Two fingers of our robot hand need a knuckle support that also ties the palm to the back of the hand.

Start from the knuckle's axis, finger upward. The palm plate is 4 mm thick, and its back face is 11 mm in front. The back cover is 3 mm thick, and its inner face is 24 mm behind. Both can be cut to suit: the palm from 17 mm below to 16 mm above the axis, the cover from 17 mm below to the level of the axis. At one of the two fingers, the thumb's servo begins 17.7 mm below the axis. The back cover goes on last, from behind.

The finger turns on a brass bush, 4.42 mm in diameter, that runs in this part. A rod pushes the finger's lever upward about 10 mm behind the axis with up to 65 N, which tries to bend the palm forward. Assume this part takes all of it. Indoor use, 800 a year.

A short support on the palm alone would pass the rod's 65 N on as bending. This plate therefore spans the full 35 mm from palm to back cover and works as a web between them.

It is laser-cut from 3 mm acrylic, with the force in the plane of the sheet. The rear part is 15 mm high, from 17 to 2 mm below the axis. Above it a hollow of 6 mm radius rises to the knuckle and leaves about 3.5 mm round the bore. The thinnest wall there is 2.9 mm, toward the end of the upper screw's slot.

At the palm, two tabs 14.5 mm apart take the load, and two M2 screws draw on nuts in slots. At the back, one 6 mm tab locates the cover, and a screw 7 mm above it pulls the cover on. The tabs' corners are chamfered by 0.5 mm, so that the cover finds them when it comes on last.

The bore is reamed to 4.5 mm for the bush.

The model, in FreeCAD:

```python
"""Winged root. It lies flat, with the knuckle's axis at the origin, x backward and y upward.
PALM_Y and KNUCKLE_Y are measured backward from the hand's own zero."""

import math
import FreeCAD as App
import Part
from FreeCAD import Vector

THICK = 4
THIN = 3
SLOT_PLAY, TAB_LEAD = 0.3, 0.5  # of a tab in its slot; the chamfer of its corners
NUT = {2: (4, 1.6), 2.5: (5, 2), 3: (5.5, 2.4)}  # ISO 4032: across flats, high
T_SLOT_NUT, T_SLOT_DEPTH = 3, 6.8  # from the plate's edge to the nut, and to the end of the screw's slot
PALM_Y = -1  # front face
RIB_DEPTH = 35
KNUCKLE_Y = 14
ROOT_TAB_W = 6.5
ROOT_TAB_PITCH = 14.5
ROOT_SCREWS = (3.25, -12)  # the first lies between the two tabs
ROOT_HIGH, ROOT_LOW = 15.5, -17
WING_TOP, WING_SCREW, WING_TAB, WING_TAB_W = -2, -7, -14, 6  # at the back cover
KNUCKLE_BORE = 4.5


def polar(r, degrees, centre=(0, 0)):
    return Vector(centre[0] + r * math.cos(math.radians(degrees)), centre[1] + r * math.sin(math.radians(degrees)), 0)


def both_sides(right):
    """A symmetric outline from its right half."""
    return right + [(-x, y) for x, y in reversed(right)]


def contour(circles):
    """The face within the tangents round circles (x, y, r), counter-clockwise; r < 0 is a hollow, r = 0 a corner."""
    ways = [math.degrees(math.atan2(b[1] - a[1], b[0] - a[0]) - math.acos((a[2] - b[2]) / math.dist(a[:2], b[:2]))) for a, b in zip(circles, circles[1:] + circles[:1])]
    edges = []
    for k, (x, y, r) in enumerate(circles):
        come, go, after = ways[k - 1], ways[k], circles[(k + 1) % len(circles)]
        if r:
            half = come + ((go - come) % 360 if r > 0 else -((come - go) % 360)) / 2
            edges.append(Part.Arc(*(polar(r, way, (x, y)) for way in (come, half, go))).toShape())
        edges.append(Part.makeLine(polar(r, go, (x, y)), polar(after[2], go, after[:2])))
    return Part.Face(Part.Wire(edges))


def t_slot(d, sheet):
    """The cut for a screw and its nut, from a plate's edge at the origin toward +y."""
    flats, high = NUT[d]
    screw_x = max(d + 0.2, 0.7 * sheet + 0.1) / 2
    nut_x = (flats + 0.1) / 2
    nut_end = T_SLOT_NUT + max(high + SLOT_PLAY, 0.7 * sheet + 0.05)
    round_y = T_SLOT_DEPTH - screw_x
    outline = both_sides([
        (screw_x, round_y),
        (screw_x, nut_end),
        (nut_x, nut_end),
        (nut_x, T_SLOT_NUT),
        (screw_x, T_SLOT_NUT),
        (screw_x, -1),  # clear of the plate's edge
    ])
    sides = Part.makePolygon([Vector(x, y, 0) for x, y in outline])
    end = Part.Arc(Vector(-screw_x, round_y, 0), Vector(0, T_SLOT_DEPTH, 0), Vector(screw_x, round_y, 0)).toShape()
    return Part.Face(Part.Wire(sides.Edges + [end])).extrude(Vector(0, 0, sheet))


def tab(wide, long):
    """From a plate's edge at the origin toward -y, with a lead-in."""
    outline = both_sides([(wide / 2 - TAB_LEAD, -long), (wide / 2, TAB_LEAD - long), (wide / 2, 0)])
    points = [Vector(x, y, 0) for x, y in outline]
    return Part.Face(Part.makePolygon(points + points[:1])).extrude(Vector(0, 0, THIN))


def flat(shape, x, y, turn=0):
    return shape.transformed(App.Placement(Vector(x, y, 0), App.Rotation(Vector(0, 0, 1), turn)).toMatrix())


ROOT_FACE = PALM_Y + THICK - KNUCKLE_Y  # where a root plate meets the palm plate
BACK_Y = PALM_Y + THICK + RIB_DEPTH
WING_FACE = BACK_Y - KNUCKLE_Y  # where a wing meets the back cover
ROOT_TOP = [(-7, ROOT_HIGH - 2, 2), (ROOT_FACE, ROOT_HIGH, 0)]
WING_OUTLINE = [(ROOT_FACE, ROOT_LOW, 0), (WING_FACE, ROOT_LOW, 0), (WING_FACE, WING_TOP, 0), (9, 7.5, -6), *ROOT_TOP]

palm_tab, wing_tab, nut_slot = tab(ROOT_TAB_W, THICK), tab(WING_TAB_W, THIN), t_slot(2, THIN)

tabs = [flat(palm_tab, ROOT_FACE, ROOT_SCREWS[0] + side * ROOT_TAB_PITCH / 2, -90) for side in (-1, 1)]
tabs.append(flat(wing_tab, WING_FACE, WING_TAB, 90))

cuts = [flat(nut_slot, ROOT_FACE, screw, -90) for screw in ROOT_SCREWS]
cuts.append(flat(nut_slot, WING_FACE, WING_SCREW, 90))
cuts.append(Part.makeCylinder(KNUCKLE_BORE / 2, THIN))

plate = contour(WING_OUTLINE).extrude(Vector(0, 0, THIN))
plate = plate.fuse(tabs).cut(cuts).removeSplitter()

result = plate
Part.show(result)
```
